Gripper valves and their wiring ride on the robot's elbow, and need a deck to stand on. Origin: forearm axis above the elbow joint; x forward, y left, z up.

The elbow offers M8 threads in two top bosses, z 142, at x −98 and −15, y 0, and in two right-hand bosses, y −88, at x −66, z 2 and 82.

Units on the deck, each held by two M4 from below, at (x, y):
- valve island (118±45, 62)
- regulator (36, 42±12)
- distribution box (5±50, 140)
- terminals (−78, 80±22)
- pressure switch (−88±9, −62)

A conduit holder hangs on the right side by one M6 at x 135, z 100.

The units weigh 1.2 kg, and the elbow swings at 175°/s. Coolant mist and scratches from tools are normal. 1,500 a year.

The deck must reach y 160 on the left, yet its top bosses lie on the centreline and would let it rock. One sheet with a skirt bent down on the right also takes the two side bosses, and so is held in two planes. The conduit holder gets its place on the same skirt.

Laser cutting and a single bend make it without any tool of its own. I use 304 stainless, since paint would soon be scratched through among tools and coolant. At 4 mm the overhanging side stays stiff under 1.2 kg of units.

The deck is 288 mm long and 252 mm wide. The bend has a 5 mm inner radius. The skirt goes down to z −12 at the rear, to cover the lower boss, and its edge rises to z 88 at the front. That saves sheet and still leaves metal round the holder's hole at z 100. Holes are clear for M8, M6 and M4.

Left square, the deck's two left corners, at y 160, could gash a fitter's head or hand. They are rounded by 8 mm, like the skirt's end corners; the laser does that in the same cut, and no unit's hole is near.

The model, in build123d:

```python
"""Valve plate."""

from collections import namedtuple
from math import acos, sin, tan
from build123d import *

X, Y, Z = Vector(1, 0, 0), Vector(0, 1, 0), Vector(0, 0, 1)


def across(way):
    """The two axes that lie in a face which looks along way."""
    return (Y, Z) if abs(way.X) > 0.9 else (X, Z) if abs(way.Y) > 0.9 else (X, Y)


def spots(centre, way, offsets):
    u, v = across(way)
    return [Vector(centre) + u * a + v * b for a, b in offsets]


def grid(us, vs):
    return [(u, v) for u in us for v in vs]


CLEAR = {3: 3.4, 4: 4.5, 5: 5.5, 6: 6.6, 8: 9, 10: 11, 16: 18.5}
ELBOW_SIDE = 88
ELBOW_TOP = 142
SIDE_BOSSES, TOP_BOSSES = grid((-66,), (2, 82)), grid((-98, -15), (0,))
SHEET_T, BEND_R = 4, 5
VALVE_PLATE_X, VALVE_PLATE_LEFT = (-116, 172), 160
VALVE_PLATE_SKIRT = [(-116, -12, 8), (-40, -12, 20), (172, 88, 8)]
Unit = namedtuple("Unit", "name at screws")
VALVE_ISLAND = Unit("Valve island", (118, 62), grid((-45, 45), (0,)))
REGULATOR = Unit("Regulator", (36, 42), grid((0,), (-12, 12)))
DISTRIBUTOR = Unit("Distribution box", (5, 140), grid((-50, 50), (0,)))
TERMINALS = Unit("Terminal block", (-78, 80), grid((0,), (-22, 22)))
PRESSURE_SWITCH = Unit("Pressure switch", (-88, -62), grid((-9, 9), (0,)))
ELBOW_HOLDER = (135, 100)


def rounded(corners):
    """A closed outline in XY through corners (x, y) or (x, y, radius)."""
    points, arcs = [Vector(*c[:2]) for c in corners], []
    for k, (corner, p) in enumerate(zip(corners, points)):
        if len(corner) < 3:
            arcs.append([p])
            continue
        a, b = (points[k - 1] - p).normalized(), (points[(k + 1) % len(points)] - p).normalized()
        half, r = acos(a.dot(b)) / 2, corner[2]
        arcs.append([p + a * (r / tan(half)), p + (a + b).normalized() * (r / sin(half) - r), p + b * (r / tan(half))])
    edges = []
    for arc, following in zip(arcs, arcs[1:] + arcs[:1]):
        if len(arc) == 3:
            edges.append(Edge.make_three_point_arc(*arc))
        edges.append(Edge.make_line(arc[-1], following[0]))
    return Wire(edges)


def oblong(w, h, r, u=0, v=0):
    return [(u + a * w / 2, v + b * h / 2, r) for a, b in ((-1, -1), (1, -1), (1, 1), (-1, 1))]


def figure(size, grow=0):
    """An outline from a diameter, from an ellipse's (width, height), from (width, height, corner radius) or from a list of corners."""
    if isinstance(size, list):
        return rounded(size).offset_2d(grow) if grow else rounded(size)
    if isinstance(size, tuple) and len(size) == 2:
        return Wire([Edge.make_ellipse(size[0] / 2 + grow, size[1] / 2 + grow)])
    if isinstance(size, tuple):
        return rounded(oblong(size[0] + 2 * grow, size[1] + 2 * grow, size[2] + grow))
    return Wire.make_circle(size / 2 + grow)


def sheet_of(at, way):
    """The sketch plane at a point, with the axes of across()."""
    u, v = across(way)
    return Plane(origin=at, x_dir=u, z_dir=u.cross(v))


def prism(size, at, way, length):
    return Solid.extrude(sheet_of(at, way) * Face(figure(size)), way * length)


def shifted(offsets, *places):
    return [(u + a, v + b) for a, b in places for u, v in offsets]


def angle_section(foot, high, lip=0):
    """An angle with its outer corner at the origin; a lip is folded back over the foot."""
    top = [(SHEET_T, high - SHEET_T, BEND_R), (lip, high - SHEET_T), (lip, high), (0, high, BEND_R + SHEET_T)] if lip else [(SHEET_T, high), (0, high)]
    return [(0, 0, BEND_R + SHEET_T), (foot, 0), (foot, SHEET_T), (SHEET_T, SHEET_T, BEND_R), *top]


UNITS = (VALVE_ISLAND, REGULATOR, DISTRIBUTOR, TERMINALS, PRESSURE_SWITCH)
VALVE_PLATE_TOP_HOLES = [(CLEAR[8], TOP_BOSSES), (CLEAR[4], [p for unit in UNITS for p in shifted(unit.screws, unit.at)])]
VALVE_PLATE_SIDE_HOLES = [(CLEAR[8], SIDE_BOSSES), (CLEAR[6], [ELBOW_HOLDER])]

(x0, x1), side, top = VALVE_PLATE_X, -ELBOW_SIDE - SHEET_T, ELBOW_TOP + SHEET_T
with BuildPart() as plate:
    section = [(side + c[0], top - c[1], *c[2:]) for c in angle_section(VALVE_PLATE_LEFT - side, 170)]
    add(prism(section, (x0, 0, 0), X, x1 - x0))
    add(prism([*VALVE_PLATE_SKIRT, (x1, top + 1), (x0, top + 1)], (0, side - 1, 0), Y, 300), mode=Mode.INTERSECT)
    fillet(plate.edges().filter_by(Axis.Z).group_by(Axis.Y)[-1], 8)  # the deck's left corners, where fitters reach in
    for d, places in VALVE_PLATE_TOP_HOLES:
        add([prism(d, p, -Z, SHEET_T) for p in spots((0, 0, top), Z, places)], mode=Mode.SUBTRACT)
    for d, places in VALVE_PLATE_SIDE_HOLES:
        add([prism(d, p, Y, SHEET_T) for p in spots((0, side, 0), Y, places)], mode=Mode.SUBTRACT)

result = plate.part
```
